A vacuum chamber stands on two steel rails of 50 x 50 x 3 mm tube and is held at four points, each by an M10 bolt that passes through a 20 mm thick aluminium lug with a 12 mm hole and reaches 23 mm below the rail's top face. Design the piece that receives the bolt in the rail without letting it crush the tube: it becomes part of the welded frame, must leave the rail's top flat for the lug, and bears up to 1.4 kN of chamber weight besides the bolt's tension of about 18 kN. The bolt's axis is 20 mm from the rail's end, and the top face is flat over 38 mm of its width; 160 are needed a year.

A bolt that squeezed the hollow rail would bend its 3 mm walls. This boss is a solid bar through the whole tube, 50 mm long, so the lug is clamped against the boss itself and the tube stays out of the clamping.

It is sawn from 20 mm round S235, which welds to the rail. The diameter leaves 9 mm of flat on each side for the weld, and 10 mm to the rail's end. Under the lug's 12 mm hole, 201 mm² of boss remains in contact, so 18 kN presses with 90 MPa, which steel and hard aluminium both bear.

The M10 thread is 26 mm deep for a bolt that enters 23 mm, so the bolt can't run out of thread before it clamps. Drilling and tapping wait until the frame is welded, and are done through a jig of the chamber's lugs, because welding shifts the rails. The top is dressed flush.

The model, in FreeCAD:

```python
"""Rail boss."""

import FreeCAD as App
import Part
from FreeCAD import Vector

Z = Vector(0, 0, 1)
ORIGIN = Vector(0, 0, 0)
PITCH = {3: 0.5, 4: 0.7, 5: 0.8, 6: 1, 8: 1.25, 10: 1.5, 12: 1.75, 16: 2}
TUBE = 50
BOSS_D, BOSS_TAP = 20, 26  # welded through the cross rails, so that the chamber's bolts don't crush them


def boss(d, place, way, length):
    return Part.makeCylinder(d / 2, length, place, way)


def drill(part, d, place, way, depth):
    return part.cut(boss(d, place, way, depth))


def tap(part, d, place, way, depth):
    """Blind tapped hole; the core drill goes three pitches further."""
    part = drill(part, d, place, way, depth)
    return drill(part, round(d - PITCH[d], 1), place, way, depth + 3 * PITCH[d])


rail_boss = boss(BOSS_D, ORIGIN, -Z, TUBE)
rail_boss = tap(rail_boss, 10, ORIGIN, -Z, BOSS_TAP)

result = rail_boss
Part.show(result)
```
